- At each end of a slider, balls leaving two loaded races must turn round and go back through the slider.
- Datum: centre of the slider's end, level with the ball rows.
- Balls: 3.5 mm, greased, at up to 0.5 m/s.
- Races: ball centres at ±13.8 mm. Return ways: 3.8 mm bores at ±7.2 mm.
- A 1 mm plate lies against the slider and carries the half-round inner walls of both turns. This part sits on that plate and supplies the outer walls.
- Slider threads: M2 at ±3.2 mm.
- Fixed rails: faces at ±14 mm, with race grooves 1.9 mm deep at the root. The balls have to be lifted out of these.
- The base's floor is 3.7 mm below the datum.
- 1,200 a year, two to a slider.

Balls slide along the outer wall of a turn, so it should be smooth, tough and slippery: acetal, injection moulded. One piece covers both turns, 27.2 mm wide, 5.8 mm high and 6.5 mm deep. That leaves 0.4 mm to each rail face, and 0.8 mm to the floor.

The turns have a 3.3 mm radius, half the distance between race and return way, and a 3.8 mm passage. Both open toward the plate, so the mould's core pulls straight out and needs no slides. The sides have 1° of draft.

A tongue 1.5 mm high on each side reaches about 1 mm past the rail's face into its groove and scoops the balls out. Two tapered holes take the M2 screws. A third hole between them cores out the thick middle, which leaves walls of about 1 mm beside the holes and 1.7 mm above and below them. In the outer corner between each screw hole and its turn the acetal stays about 3 mm thick, and can sink or form voids: the first mouldings are to be cut open there.

The part in CadQuery (millimetres):

```python
"""X ball return. z = 0 is its face on the plate, 1 mm out from the brief's datum; x runs across, y up, z away from the slider."""

import math
import cadquery as cq

RACE_GAP = 0.2                                  # from the ball centres to the rail's and the slider's face
RETURN_PLAY = 0.3
RETURN_LONG = 6.5
DRAFT = 1

room = 14           # half the width inside
ball, turn, screws = 3.5, 3.3, 3.2
race_y = room - RACE_GAP
return_bore = ball + RETURN_PLAY
body = room - 2 * RACE_GAP      # half width of the slider's body


def return_hollows():
    """The outer walls of two turns, with room for the return plate's islands, and the screw holes; a third hole between them cores out the middle."""
    r = return_bore / 2
    turns = (
        cq.Workplane("XY", origin=(race_y - turn, 0, 0))
        .moveTo(0, -r)
        .lineTo(turn, -r)
        .threePointArc((turn + r, 0), (turn, r))
        .lineTo(0, r)
        .close()
        .revolve(360, (0, 0), (0, 1))
        .mirror("YZ", union=True)
    )
    holes = (
        cq.Workplane("XY")
        .pushPoints([(-screws, 0), (0, 0), (screws, 0)])
        .circle(1.17)
        .extrude(RETURN_LONG, taper=math.degrees(math.atan((1.17 - 1.05) / RETURN_LONG)))
    )
    return turns.union(holes)


profile = (
    cq.Sketch()
    .rect(2 * body, return_bore + 2)
    .rect(2 * (race_y + 0.36 * ball), 0.44 * ball)
    .clean()
)

result = (
    cq.Workplane("XY")
    .placeSketch(profile)
    .extrude(RETURN_LONG, taper=DRAFT)
    .cut(return_hollows())
)
```
